Carries a wire feeder of about 6 kg above a welding robot's elbow, and the foot of a boom that holds up the torch lead. Datum: the rear support's middle lengthways and the front one's across, X toward the torch.

- Supports: two blocks, 38 mm long and 76 mm wide, at X 0 and 355, with tops level. M8 screws come down through the part at Y −12 and 28 (rear) and Y ±20 (front).
- Feeder: its foot lies on top, M6 screws at X 57 and 227, Y ±50. They go in from above; nobody can hold a nut below.
- Boom: a flat bar against the side at Y 66, M6 screws at X 280 and 340, 22 mm below the top. No access behind.
- It moves with the arm and is shaken at every stop.
- Fitters reach under it for cables.
- One for each of 300 robots a year.

A channel open below answers all three neighbours: a flat top for the feeder, an upright side for the boom, and depth against shaking. It is laser-cut from 3.04 mm S235, bent twice and painted, 480 mm long, 132 mm wide and 34 mm deep. The two lips make it some 170 times as stiff as the flat sheet.

The width puts its outer side at Y 66, where the boom bears, and leaves 16 mm outside the feeder's screws. Six 8.7 mm holes take self-clinching M6 nuts, four in the top and two in the side, because nobody can hold a loose nut there. The four M8 screws pass through plain 9 mm holes and on through the supports.

The lips' lower edges are where hands go, and the part is too long to tumble. They get a 0.5 mm chamfer. The edges round the two open ends get the same, inside and out: the laser leaves them sharp, and a hand that reaches in under the top from there meets them too.

The model, in CadQuery:

```python
"""Feeder tray. The brief's X 0 lies at X 20 here, and the tray's top at Z 285."""

import cadquery as cq

CLEAR = {8: 9}  # ISO 273
EDGE_BREAK = 0.5
CLINCH_SHANK = 8.7  # self-clinching nut
TRAY_X, TRAY_HALF, TRAY_TOP, TRAY_T, TRAY_LIP = (-70, 410), 66, 285, 3.04, 34
TRAY_SCREWS = {"rear": (20, 8), "front": (375, 0)}  # x, y
FEEDER_X = (56, 268)

length = TRAY_X[1] - TRAY_X[0]
base = cq.Workplane("XY", origin=(TRAY_X[0], 0, TRAY_TOP - TRAY_LIP))
inside = (
    base.box(length, 2 * (TRAY_HALF - TRAY_T), TRAY_LIP - TRAY_T, centered=(False, True, False))
    .edges("|X and >Z")
    .fillet(TRAY_T)
)
tray = (
    base.box(length, 2 * TRAY_HALF, TRAY_LIP, centered=(False, True, False))
    .edges("|X and >Z")
    .fillet(2 * TRAY_T)
    .cut(inside)
)

for x, y in TRAY_SCREWS.values():
    tray = tray.cut(
        cq.Workplane("XY", origin=(x, y, TRAY_TOP))
        .pushPoints([(0, -20), (0, 20)])
        .circle(CLEAR[8] / 2)
        .extrude(-TRAY_T - 0.5)
    )

feeder_holes = (
    cq.Workplane("XY", origin=(sum(FEEDER_X) / 2, 0, TRAY_TOP))
    .rarray(170, 100, 2, 2)
    .circle(CLINCH_SHANK / 2)
    .extrude(-TRAY_T - 0.5)
)
boom_holes = (
    cq.Workplane("XZ", origin=(330, TRAY_HALF, TRAY_TOP - 22))
    .pushPoints([(-30, 0), (30, 0)])
    .circle(CLINCH_SHANK / 2)
    .extrude(TRAY_T + 0.5)
)
tray = tray.cut(feeder_holes).cut(boom_holes)

# the lips' lower edges and both open ends
result = tray.faces("<Z or >X or <X").edges().chamfer(EDGE_BREAK)
```
